The hand of a 60 kg robot swings ±119° between two fork cheeks and carries the tool axis's reducer. Measure from where the two axes cross. On the left, 46 mm out, it joins a reducer carrier of 98 mm diameter with ten M8 on a 52 circle, four 8 mm dowels on an 80 circle and two 5 mm grease ways on a 32 circle; peak torque is 660 N m. On the right it runs on a 70 x 90 x 10 ball bearing starting 43 mm out, with a 90 mm seal outside that. The cheeks stand 55 mm out on the left and 63 mm on the right up to 76 and 79 mm from the swing axis, and 71 mm out beyond that.

In front, 120 mm ahead, sits the tool reducer: 104 mm spigot, 24 deep, eight M5 on a 118 circle. A mitre pair of 27 mm radius runs in grease at the crossing. Buffers strike the flanks 117 mm ahead and 65 mm above and below, with about 19 kN. A zeroing pin sits 68 mm ahead on the right, and a gauge bracket 110 mm ahead on the left. Make 1,200 yearly.

It is a gearbox and a structural joint in one, and its weight hangs at the end of the arm, so I cast it in A356-T6. One sand core forms the gear room and leaves through the right and front openings, which become the bearing and reducer seats.

The ten screws go in from inside, onto a floor milled to 9 mm. The dowels alone can carry the peak: 660 / (4 × 0.04) = 4.1 kN each, or about 64 MPa on the hole over 8 mm. On the right, one 90 mm bore takes bearing and seal; it is cut slightly tight, so that the ring still grips when the alloy warms.

The nose reaches 65 mm up and down, and 68 mm to the left and right, round the 52 mm reducer seat. The buffers therefore land on a 13 mm wall with steel behind it, and on the rim of the reducer. Plugs above and below fill and drain the grease, and a small boss and a milled flat take the zeroing pin and bracket.

The model, in CadQuery:

```python
"""Swing body. The origin lies where the two axes cross: x points ahead along the tool axis (A6), y up, and z to the right along the swing axis (A5)."""

import math
import cadquery as cq

PITCH = {4: 0.7, 5: 0.8}
CLEAR = {8: 9}
DOWEL_D, DOWEL_PROUD = 8, 8
STOCK, END_STOCK, DRAFT, LEAD_IN = 3, 4, 1.5, 0.5  # light-alloy castings are machined in temper T6
ALLOY_FIT = 0.045
PLUG_D, PLUG_PITCH = 16, 1.5  # DIN 906 oil plugs
GAUGE_GAP = 1.5
GAUGE_REACH = 35  # from the machined seat, on which its hexagon is screwed home, to the tip of its pin
NOTCH_PIN_D, NOTCH_PIN_LONG = 6, 8
BRACKET_HALF, BRACKET_TAIL, BRACKET_SCREWS = 12, 5, ((0, -6.5), (0, 6.5))
SHAFT_SEAL_D = 90
A5_CARRIER, A5_BOLT, A5_BOLT_CIRCLE, A5_BOLT_COUNT = 98, 8, 52, 10
A5_DOWELS, A5_OIL_WAYS, A5_OIL_WAY = (80, 4), (32, 2), 5
A6_SPIGOT, A6_BACK = 104, 24
A6_CASE_BOLT, A6_CASE_CIRCLE, A6_CASE_COUNT = 5, 118, 8
FORK_HALF = 98
FORK_EYE_Z = 63
SWING_NOSE_R = 65
A5_OUT_Z, A6_CASE_X = -46, 120
CARTRIDGE_NOSE = 43
A6_GAUGE_X, A6_GAUGE_R = A6_CASE_X - 10, 66
A5_GAUGE_R = 68


def section(x, y, z, n, slope):
    """The outline across X at x: y to each side at mid height, z up and down. n: 2 an ellipse, 3 full. Both halves lean in from the middle by slope, the draft."""
    edges = []
    lean = slope * z
    for high in (z, -z):
        fine = []
        for k in range(401):
            t = k * math.pi / 400
            rise = math.sin(t) ** (2 / n) if 0 < k < 400 else 0
            across = math.copysign(abs(math.cos(t)) ** (2 / n), math.cos(t))
            fine.append(cq.Vector(x, (y - lean * rise) * across, high * rise))
        run = [0]
        for a, b in zip(fine, fine[1:]):
            run.append(run[-1] + (b - a).Length)
        points = [fine[0]]
        for k in range(1, 12):
            s = run[-1] * k / 12
            i = sum(r <= s for r in run) - 1
            points.append(fine[i] + (fine[i + 1] - fine[i]) * ((s - run[i]) / (run[i + 1] - run[i])))
        points.append(fine[-1])
        ways = [cq.Vector(0, -lean, way * high).normalized() * (run[-1] / 12) for way in (1, -1)]
        edges.append(cq.Edge.makeSpline(points, tangents=ways, parameters=list(range(13)), scale=False))
    return cq.Wire.assembleEdges(edges)


def even(rows, count=20):
    """Rows at even steps, on curves that pass through the given ones and never overshoot them: a loft through uneven sections bulges."""
    steps = [math.hypot(b[0] - a[0], max(abs(b[1] - a[1]), abs(b[2] - a[2]))) for a, b in zip(rows, rows[1:])]
    rates = [[(v - u) / h for u, v in zip(a, b)] for a, b, h in zip(rows, rows[1:], steps)]
    slopes = [rates[0], *([2 * p * q / (p + q) if p * q > 0 else 0 for p, q in zip(a, b)] for a, b in zip(rates, rates[1:])), rates[-1]]
    out = []
    for i in range(count):
        s, k = i * sum(steps) / (count - 1), 0
        while k < len(steps) - 1 and s > steps[k]:
            s, k = s - steps[k], k + 1
        t, h = s / steps[k], steps[k]
        out.append([(1 + 2 * t) * (1 - t) ** 2 * a + t * (1 - t) ** 2 * h * p + t * t * (3 - 2 * t) * b + t * t * (t - 1) * h * q
                    for a, b, p, q in zip(rows[k], rows[k + 1], slopes[k], slopes[k + 1])])
    return out


def body(rows):
    """A smooth solid along X through rows (x, y, z, n), cut square at both ends."""
    rows = even(rows)
    wires = []
    for k, row in enumerate(rows):
        a, b = rows[max(k - 1, 0)], rows[min(k + 1, len(rows) - 1)]
        steep = math.hypot(1, (b[1] - a[1]) / (b[0] - a[0]))
        wires.append(section(*row, math.tan(math.radians(DRAFT)) * steep))
    return cq.Workplane(obj=cq.Solid.makeLoft(wires))


def polar(r, angle):
    return r * math.cos(math.radians(angle)), r * math.sin(math.radians(angle))


def ring(circle, count):
    """Evenly spaced spots on a bolt circle; they straddle the x axis."""
    return [polar(circle / 2, 180 / count + 360 * k / count) for k in range(count)]


def side(way, at, x=0, y=0):
    """The plane that looks along "+X" to "-Z" and lies at that coordinate; x and y shift its origin along the other two axes, in their order."""
    sign = int(way[0] + "1")
    origin, x_dir, normal = {
        "X": ((at, x, y), (0, 0, 1), (sign, 0, 0)),
        "Y": ((x, at, y), (1, 0, 0), (0, sign, 0)),
        "Z": ((x, y, at), (1, 0, 0), (0, 0, sign)),
    }[way[1]]
    return cq.Plane(origin=origin, xDir=x_dir, normal=normal)


def radial(r, angle, z):
    """The plane that looks outward at that radius, angle and height; its x lies along the axis."""
    return cq.Plane(origin=(*polar(r, angle), z), xDir=(0, 0, 1), normal=(*polar(1, angle), 0))


def turned(profile):
    """Revolves a profile of (radius, z) about Z."""
    return cq.Workplane("XZ").polyline(profile).close().revolve(360, (0, 0, 0), (0, 1, 0))


def placed(on, tool, spots=((0, 0),)):
    """The tool, set at each spot of a plane."""
    shape = tool.val()
    return cq.Workplane(on).pushPoints(spots).eachpoint(lambda loc: shape.moved(loc), True)


def bore(on, d, depth, above=0, fit=False):
    """A flat-bottomed bore; a fit has a lead-in, and is H7 save for the bearing's seat, which is tight."""
    r, top = d / 2, above + 0.5
    mouth = [(r, -LEAD_IN), (r + LEAD_IN + top, top)] if fit else [(r, top)]
    return placed(on, turned([(0, -depth), (r, -depth), *mouth, (0, top)]))


def drilled(on, d, depth, spots=((0, 0),), above=0, jig=False):
    r, top, point = d / 2, above + 0.5, math.tan(math.radians(31 if jig else 20))
    return placed(on, turned([(0, -depth - r * point), (r, -depth), (r, top), (0, top)]), spots)


def tapped(on, thread, deep, spots=((0, 0),), above=0, pitch=None, depth=None, jig=False):
    pitch = pitch or PITCH[thread]
    depth = depth or deep + 2.5 * pitch
    r, top, point = round(thread - pitch + 0.01, 1) / 2, above + 0.5, math.tan(math.radians(31 if jig else 20))
    profile = [(0, -depth - r * point), (r, -depth), (r, -deep), (thread / 2, -deep), (thread / 2, top), (0, top)]
    return placed(on, turned(profile), spots)


def oil_port(on, depth, deep):
    return tapped(on, PLUG_D, deep, above=2, pitch=PLUG_PITCH, depth=depth, jig=True)


SWING_ROWS = [(10, 54, 42, 3), (50, 58, 45, 3), (80, 60, 48, 2.6),
              (102, SWING_NOSE_R, 67, 2), (A6_CASE_X + END_STOCK, SWING_NOSE_R, 68, 2)]
SWING_FLOOR, SWING_SIDE, SWING_MOUTH = -37, FORK_EYE_Z - 2, 78
A6_CASE = side("+X", A6_CASE_X)
BRACKET = side("-Z", -A6_GAUGE_R, A6_GAUGE_X)
SWING_CUTS = {
    "carrier side": bore(side("-Z", A5_OUT_Z - 3), 128, 0, above=STOCK),
    "carrier seat": bore(side("-Z", A5_OUT_Z - 3), A5_CARRIER, 3, fit=True),
    "carrier bolts": drilled(side("-Z", A5_OUT_Z), CLEAR[A5_BOLT], 14, ring(A5_BOLT_CIRCLE, A5_BOLT_COUNT)),
    "dowels": drilled(side("-Z", A5_OUT_Z), DOWEL_D, DOWEL_PROUD + 1, ring(*A5_DOWELS)),
    "passages": drilled(side("-Z", A5_OUT_Z), A5_OIL_WAY, 14, ring(*A5_OIL_WAYS)),
    # The flat for a gauge bracket, which points along the plane's x.
    "bracket flat": (
        cq.Workplane(BRACKET)
        .center((15 - BRACKET_TAIL) / 2, 0)
        .slot2D(15 + BRACKET_TAIL + 2 * BRACKET_HALF + 2, 2 * BRACKET_HALF + 2)
        .extrude(STOCK + 0.5)
    ),
    "bracket screws": tapped(BRACKET, 4, 9.5, BRACKET_SCREWS),
    "bearing side": bore(side("+Z", SWING_SIDE), 128, 0, above=STOCK),
    "gear way": bore(side("+Z", SWING_SIDE), SWING_MOUTH + 2 * STOCK, 24),
    "bearing and seal seat": bore(side("+Z", SWING_SIDE), SHAFT_SEAL_D - ALLOY_FIT, SWING_SIDE - CARTRIDGE_NOSE, fit=True),
    "pin boss": bore(side("+Z", SWING_SIDE, A5_GAUGE_R), 30, 0, above=STOCK),
    "bolt seat": bore(side("+Z", SWING_FLOOR), 71, 0, above=STOCK),
    "nose face": bore(A6_CASE, 144, 0, above=END_STOCK),
    "reducer seat": bore(A6_CASE, A6_SPIGOT, A6_BACK + 0.5, fit=True),
    "reducer bolts": tapped(A6_CASE, A6_CASE_BOLT, 15, ring(A6_CASE_CIRCLE, A6_CASE_COUNT)),
    "oil filler": oil_port(radial(62, 100, 0), 20, 17),
    "oil drain": oil_port(radial(62, -100, 0), 20, 17),
    # The hole for the notch pin that lies under a gauge.
    "A5 notch": drilled(side("+Z", FORK_HALF - GAUGE_REACH - GAUGE_GAP, A5_GAUGE_R), NOTCH_PIN_D, NOTCH_PIN_LONG + 2, above=1, jig=True),
}


def swing_skin():
    barrel = turned([(0, A5_OUT_Z - 3 - STOCK), (60, A5_OUT_Z - 3 - STOCK), (62, 0), (60, SWING_SIDE + STOCK), (0, SWING_SIDE + STOCK)])
    boss = cq.Workplane("XY", origin=(A5_GAUGE_R, 0, 38)).circle(10).extrude(SWING_SIDE + 2 - 38, taper=DRAFT)  # for the notch of A5
    return barrel.rotate((0, 0, 0), (0, 0, 1), 180).union(body(SWING_ROWS), clean=False).union(boss)


def swing_cores():
    profile = (
        cq.Sketch()
        .polygon([(0, SWING_FLOOR + STOCK), (36, SWING_FLOOR + STOCK), (50, SWING_FLOOR + 8), (50, 38), (0, 38), (0, SWING_FLOOR + STOCK)])
        .vertices(">X")
        .fillet(8)
        .reset()
    )
    room = cq.Workplane("XZ").placeSketch(profile).revolve(360, (0, 0, 0), (0, 1, 0))
    top = turned([(0, 30), (SWING_MOUTH / 2, 30), (SWING_MOUTH / 2, SWING_SIDE + STOCK), (SWING_MOUTH / 2 - 2, 100), (0, 100)])
    nose = placed(side("+X", 0), turned([(0, 20), (31, 20), (31, 56), (38, 84), (47, 100), (47, 170), (0, 170)]))
    return room, top, nose


# The raw casting: its skin, less rooms and prints.
swing = swing_skin()
for core in swing_cores():
    swing = swing.cut(core, clean=False)

for tool in SWING_CUTS.values():
    swing = swing.cut(tool, clean=False)

result = swing
```
